Crews change the 520 g battery of a small quadcopter by hand between flights, and this part holds the plate under the pack to a nylon tray of 78 x 76 mm against 15 N from any side. From the tray's centre, with the nose toward -y, the tray has windows of 18 x 44 mm centred on (±12, -6) mm and screws at (±30, -26), (±30, 0) and (±23.7, 26.5), which a hex key must reach without the part being peeled off. The plate has a notch right through it, 9 mm wide and centred on x = -12.5 mm, which runs from the tray's front edge back to y = -24 mm; in it a thermistor that stays on the tray touches the pack. The yearly need is 40.

The joint must part by hand, many times, without tools. Self-adhesive hook-and-loop does that, with one half on the tray and the other under the pack.

It covers 76 x 74 mm, which stays 1 mm inside the tray's edge all round, with 1 mm corner radii. Less the windows and holes, some 3,700 mm² is backed by the tray. The load is then 15 / 3,700 = 0.004 MPa, so the area is generous. The closed pair is 1.5 mm thick.

An 8 mm hole lies over each of the six screws, so a hex key goes straight down. Both halves are pressed together and cut by laser as one, with their backing on, so outline and holes match without measuring. A laser needs no die, which suits 40 a year.

As drawn, the tape misses the thermistor: the upper half closes the plate's notch from below and keeps the sensor off the pack. Before any is cut, both halves need a notch 9 mm wide and 13 mm deep in the front edge, centred on x = -12.5 mm. It takes some 80 mm² of the backed area, which the load can spare.

CAD program (build123d, mm):

```python
"""Battery tape. Both halves of the hook-and-loop tape, cut as one, with a hole over each screw."""

from build123d import *

CORNERS = (45, 135, 225, 315)  # directions of the aircraft's four arms, in degrees from +x
POST_Y = 14
CLAMP_RS = (47.5, 83.5)
TRAY_W = 78
TRAY_Y = 17
TRAY_BOLTS = [(x, y) for x in (-30, 30) for y in (-9, 17)]
TAPE_W, TAPE_L, TAPE_T, TAPE_R = 76, 74, 1.5, 1
DRIVER_WAY_D = 8  # through tray and tape to each screw


def turned(point, angle):
    """A point turned about the z axis."""
    return Vector(*point).rotate(Axis.Z, angle)


POSTS = [(corner, r, side * POST_Y) for corner in CORNERS for r in CLAMP_RS for side in (-1, 1)]
POST_PLACES = [tuple(turned((r, y), corner))[:2] for corner, r, y in POSTS]
TRAY_POSTS = [(x, y - TRAY_Y) for x, y in POST_PLACES if abs(x) < TRAY_W / 2 and y > 0]
TAPE_HOLES = TRAY_POSTS + [(x, y - TRAY_Y) for x, y in TRAY_BOLTS]

with BuildPart() as tape:
    with BuildSketch():
        RectangleRounded(TAPE_W, TAPE_L, TAPE_R)
        with Locations(*TAPE_HOLES):
            Circle(DRIVER_WAY_D / 2, mode=Mode.SUBTRACT)
    extrude(amount=TAPE_T)

result = tape.part
```
